Design the bowl in which a liquid handler rinses its eight probes, inside and out. Wash liquid comes through the probes, 150 ml/min in all, and must leave by gravity.

Datum: the drain's axis on the deck's top face. The drain is a hose barb with an M10 x 1 thread, 8 mm long, that seals on the bowl's underside; the deck has a 22 mm hole there. The probes stand in a row from front to rear, at any equal spacing from 9 to 40 mm. They reach no further left than 4 mm right of the datum. Each ends in a 1.9 mm needle, 20 mm long, below a bare 5 mm cone; a 6.35 mm sleeve begins 27 mm above the needle's tip. Needles can go down to 2.3 mm above the deck.

Room: 48 mm to the left, 47 mm to the right, 93 mm to front and rear, 100 mm high. Buffers and mild disinfectant. 300 a year.

The probes need eight narrow wells that flush upward, and somewhere for the overflow to go. I mill both into one acetal block, 76 x 180 x 63.5 mm, so there is no joint to leak; 300 a year would hardly pay for a mould.

The wells are 9 mm in diameter, which admits the 6.35 mm sleeve, and 28 mm deep, which covers the 20 mm needle. They stand 18 mm apart, leaving 9 mm of wall, and 22 mm right of the drain, well within the probes' reach.

They overflow onto a floor 12 mm below the rim and from there into a trough 24 mm deeper. The trough holds about 40 x 168 x 24 mm, or 160 ml, so a blocked drain gives a minute's grace. The drain thread opens through its floor. Pocket corners have an 8 mm radius for a stout cutter. Two blind M4 holes underneath take screws through the deck, so none pierces the wet side.

The model, in OpenSCAD:

```openscad
// Wash bowl.

$fn = 96;

WELL = 9;
BOWL_H = 63.5;
BOWL_LONG = 180;
eps = 0.01;

function about(middle, size) = [middle - size / 2, middle + size / 2];
function row(middle, pitch, count) =
    [for (k = [0 : count - 1]) middle + pitch * (k - (count - 1) / 2)];

// Extrudes a rectangle with rounded corners between two heights.
module panel(us, vs, span, radius) {
    translate([0, 0, span[0]])
        linear_extrude(span[1] - span[0])
            offset(r = radius)
                translate([us[0] + radius, vs[0] + radius])
                    square([us[1] - us[0] - 2 * radius, vs[1] - vs[0] - 2 * radius]);
}

module bore(d, centre, span) {
    translate([centre[0], centre[1], span[0]])
        cylinder(d = d, h = span[1] - span[0]);
}

difference() {
    panel(about(0, 76), about(0, BOWL_LONG), [0, BOWL_H], 4);

    panel([-32, 8], about(0, BOWL_LONG - 12), [BOWL_H - 36, BOWL_H + eps], 8);  // waste trough
    panel([-32, 32], about(0, BOWL_LONG - 12), [BOWL_H - 12, BOWL_H + eps], 8);  // the wells overflow into it

    // wash wells
    for (y = row(0, 2 * WELL, 8))
        bore(WELL, [22, y], [BOWL_H - 40, BOWL_H + eps]);

    bore(10, [0, 0], [-eps, BOWL_H - 36 + eps]);  // M10 x 1 for the drain

    for (y = about(0, 120))
        bore(4, [0, y], [-eps, 13]);
}
```
